- It cools the power switches of a drone's motor controller.
- Datum: centre of the board's top face, y aft.
- Two rows of four switches stand at x ±16.9, y ±2.9 and ±8.7. Each is 6.2 x 5.2 mm and 1.1 mm high.
- Screws with nuts stand at (±15.25, ±15.25) and reach 3.2 mm from their centres.
- Another board lies 8.4 mm above; air must still pass between.
- The board loses about 17 W under load, part of it through its own faces. Air flows fore and aft in flight.
- Live solder joints surround it.
- Every gram counts.
- 2,000 a year.

The nuts set the length. At 20 mm the sink keeps 2 mm from them and covers most of the outer switches. A width of 38 mm bridges both rows.

One section along the air stream suits an extrusion, so I saw the sink from finned 6063-T6 bar. Eleven fins, 1 mm thick, stand on a 1.2 mm base with 2.7 mm gaps. Fin sides and upper faces give about 20 cm², where a flat plate of this outline has 7.6 cm².

The sink is 4.2 mm high. On 1.3 mm of thermal adhesive, which leaves 0.2 mm over the switches, its fins end 2.9 mm below the next board, so air can pass above them too. Corners are rounded to 0.4 mm, and the part is tumbled and anodised, which helps to insulate it from nearby joints. The temperature rise must be measured on the first boards.

CAD program (build123d, mm):

```python
"""Heat sink. Its fins run fore and aft. z = 0 is its underside, 1.3 mm above the board's top face."""

from build123d import *

SINK_W = 38
SINK_L = 20
SINK_H = 4.2
SINK_BASE = 1.2
SINK_FINS = 11
SINK_FIN_T = 1

with BuildPart() as sink:
    with BuildSketch(Plane.XZ) as section:
        Rectangle(SINK_W, SINK_BASE, align=(Align.CENTER, Align.MIN))
        with GridLocations((SINK_W - SINK_FIN_T) / (SINK_FINS - 1), 0, SINK_FINS, 1):
            Rectangle(SINK_FIN_T, SINK_H, align=(Align.CENTER, Align.MIN))
        fillet(section.vertices(), 0.4)
    extrude(amount=SINK_L / 2, both=True)

result = sink.part
```
